As a small carved dolphin leaps, its tail has to stay on an arc, so that the back arches. This part ties the tail to a fixed plate. Distances across are from the dolphin's middle plane.

- The pivot holes, 1.2 mm each in plate and tail, must stay 63.5 mm apart.
- The plate's near face is 10.5 mm away, and the plate is 8 mm thick.
- The tail is about 8 mm wide at its hole.
- The connection between the holes must run on the side away from the plate.
- Soft push-on caps, 2 mm high with a 0.8 mm bore that stretches to 1 mm, keep it in place: one on each face of the plate with 0.2 mm of play, and one starting 5.3 mm past the middle plane on the tail's plate side.
- It swings about 36°, 24 times a minute. Take the pull as 1 N.
- 1,200 a year, indoors.

One piece of 1 mm wire can be both pivots and the rod between them, so nothing needs joining. Since the rod runs outside the tail and both holes lie on the same side of it, the shape is a flat U with two square bends.

The rod lies 5.5 mm from the middle plane, about 1 mm clear of the tail. The long leg crosses 16 mm to the plate, then 8 mm of wood, the play and a cap, and stands 0.3 mm proud: 26.5 mm. The tail's leg is 13.1 mm by the same sum.

The tail pulls in the dolphin's middle plane, 10.5 mm from the plate, and that is the lever on the long leg: 1 × 10.5/0.098 = 107 MPa at the plate's face. Stainless spring wire takes that and springs back if someone catches it, where soft wire might stay bent and shift the tail. The bends have a 1.5 mm radius, easy for hard wire on a simple bending jig.

The part in CadQuery (millimetres):

```python
"""Dark tether. The rod's axis is y = 0, with the plate's leg at x = 0; both legs point to +y, toward the plate, and the dolphin's middle plane is y = 5.5."""

import cadquery as cq

PLATE_T = 8
LINK_T = 4
LINK_OFF = 8.5
END_PLAY = 0.2
WIRE_D = 1
WIRE_BEND_R = 1.5
WIRE_CAP_H = 2
DARK_TETHER_L = 63.5
TETHER_SIDE, TAIL_CAP_SIDE, WIRE_PROUD = 5.5, 5.3, 0.3  # shank and cap from the dolphin's middle plane
SWIM_OFF = LINK_OFF + LINK_T / 2
TAIL_LEG = TETHER_SIDE + TAIL_CAP_SIDE + WIRE_CAP_H + WIRE_PROUD
THROUGH_PLATE = PLATE_T + END_PLAY + WIRE_CAP_H + WIRE_PROUD
DARK_ANCHOR_LEG = SWIM_OFF + TETHER_SIDE + THROUGH_PLATE
length = DARK_TETHER_L
anchor_leg = DARK_ANCHOR_LEG

path = (
    cq.Workplane("XY")
    .moveTo(0, anchor_leg)
    .lineTo(0, WIRE_BEND_R)
    .tangentArcPoint((WIRE_BEND_R, 0), relative=False)
    .lineTo(length - WIRE_BEND_R, 0)
    .tangentArcPoint((length, WIRE_BEND_R), relative=False)
    .lineTo(length, TAIL_LEG)
)
tether = cq.Workplane("XZ", origin=(0, anchor_leg, 0)).circle(WIRE_D / 2).sweep(path)

result = tether
```
